- Holds a servo motor on a robot's casting and lets its belt be tensioned. Two places in each arm use the same piece: 1,000 a year.
- Datum: the motor's axis, with y along the belt.
- Motor: 60 mm square flange, pilot 50 mm across and 3 mm high, four 4.5 mm holes on a 70 mm circle at 45° to x and y. It weighs 1.6 kg.
- Casting: four M4 threads at (±37.5, ±9).
- The motor must shift 2 mm each way along y, then stay put against a belt pull of 146 N.
- Room in the tighter place, shift included: 88 mm in x and 67 mm in y, with 23 mm corners.
- In one place, cable plugs hang along both x sides of the motor and need something to be tied to.

Tension comes from sliding the whole motor, so the plate has four slots for the M4 screws. Each is 4.5 mm wide with 4 mm between its end centres, which gives the 2 mm each way. Tightened screws hold the belt's pull by friction.

The motor's own screws enter the plate from behind, so the plate needs threads. In 4 mm of S235 steel an M4 thread has more than five turns, and it stands being undone at each motor change better than aluminium would. The 4 mm also swallow the motor's 3 mm pilot, which sits in a 50.6 mm hole.

The outline is 86 × 62 mm with 22 mm corners. With the shift it takes 66 of the 67 mm allowed. Two slots of 3 × 5 mm, 31 mm either side of the axis, take the cable ties. They are cut in every plate, so one piece serves both places. The plate is laser-cut, tapped in a jig and zinc-plated.

The model, in OpenSCAD:

```openscad
// Large motor plate.

$fn = 180;

clear = 4.5;                    // clearance hole of an M4 screw

// motor
pilot = 50;
bolt_circle = 70;
screw = 4;

big_plate = [86, 62, 22, 4];    // width, height, corner, thickness
big_slots = [for (x = [-37.5, 37.5], y = [-9, 9]) [x, y]];
tension = 2;                    // travel of a motor plate each way
base_tie_x = 31;
tie_slot = [3, 5];

module rounded(width, height, corner) {
    offset(r = corner)
        square([width - 2 * corner, height - 2 * corner], center = true);
}

module tension_slot() {
    hull()
        for (y = [-tension, tension])
            translate([0, y]) circle(d = clear);
}

// Points on a bolt circle, half a step round from x.
module motor_holes() {
    for (k = [0:3])
        rotate(90 * (k + 0.5))
            translate([bolt_circle / 2, 0])
                circle(d = screw);
}

module outline() {
    difference() {
        rounded(big_plate[0], big_plate[1], big_plate[2]);
        circle(r = pilot / 2 + 0.3);
        for (p = big_slots)
            translate(p) tension_slot();
        for (x = [-base_tie_x, base_tie_x])
            translate([x, 0]) rounded(tie_slot[0], tie_slot[1], 0.5);
        // motor screws
        motor_holes();
    }
}

linear_extrude(height = big_plate[3])
    outline();
```
